Each time a gripper is bolted to a robot's tool flange, it must come back to the same centre. This piece locates it.

- Tool flange: a recess 80 mm in diameter and 6 mm deep in a flat face.
- Gripper plate: 15 mm thick, with a 70 mm bore right through. It lies flat on the flange's face.
- Centre error: at most 0.1 mm between flange and plate.
- Screws clamp the two faces together and carry the load; the piece must never hold them apart.
- It must not fall out or work loose in use, and needs no fastener of its own.
- Fitted by hand, outdoors, with some dust about.
- One to a machine, 40 a year.

Two bores of different size call for a stepped ring, and the step also solves the fastening. The wide part lies in the recess and cannot pass the 70 mm bore, so the gripper plate shuts it in.

Both steps are drawn 0.03 mm smaller than their bores, at 79.97 and 69.97 mm, each +0/-0.03 mm (f7). Bores made to H7 may each be 0.03 mm over size, so the worst offset is half of 0.18 mm, 0.09 mm. Steps 0.08 mm smaller than their bores would allow 0.11 mm: 0.01 mm too much, even with a perfect ring. With at least 0.03 mm of play the ring still goes in by hand, once it and the bores are wiped clean.

The wide step is 5.7 mm high in a 6 mm recess. Those 0.3 mm let the faces meet before the ring is pinched, as long as no corner lifts it. On a corner radius of 0.8 mm, common in a turned recess, a sharp outer edge at the wide step's foot would ride up by over 0.5 mm and hold the faces apart, so that edge has a 1 mm chamfer. The ring's own inner corner, where the narrow step meets the wide one, is drawn sharp but will be turned with a radius too. At 0.8 mm it would catch the edge of the plate's bore and hold the faces apart in the same way, so that radius is limited to 0.2 mm, which stays within the 0.3 mm. Overall height is 14 mm, so the narrow step reaches 8 mm into the plate, with a 1 mm chamfer to lead it in.

It is turned from 6061-T6 and left bare. The ring only locates, so aluminium is strong enough. A 50 mm bore leaves a wall of 10 mm at the narrow step.

The model, in CadQuery:

```python
"""Centring ring."""

import cadquery as cq

LEAD_IN = 1
TOOL_PILOT = 80
TOOL_RECESS = 6
ADAPTER_BORE = 70
CENTRING_BORE = 50
CENTRING_L = 14
CENTRING_PLAY = 0.03  # the least in each bore; both steps are turned to +0/-0.03 (f7)


def centring_profile():
    """The wide step lies in the tool flange's recess, where the gripper plate shuts it in.
    Its chamfered foot clears the radius in the recess's corner; the radius between the steps is at most 0.2."""
    wide, narrow, shoulder = (TOOL_PILOT - CENTRING_PLAY) / 2, (ADAPTER_BORE - CENTRING_PLAY) / 2, TOOL_RECESS - 0.3
    return [
        (CENTRING_BORE / 2, 0),
        (wide - LEAD_IN, 0),
        (wide, LEAD_IN),
        (wide, shoulder),
        (narrow, shoulder),
        (narrow, CENTRING_L - LEAD_IN),
        (narrow - LEAD_IN, CENTRING_L),
        (CENTRING_BORE / 2, CENTRING_L),
    ]


centring = cq.Workplane("XZ").polyline(centring_profile()).close().revolve(360, (0, 0, 0), (0, 1, 0))

result = centring
```
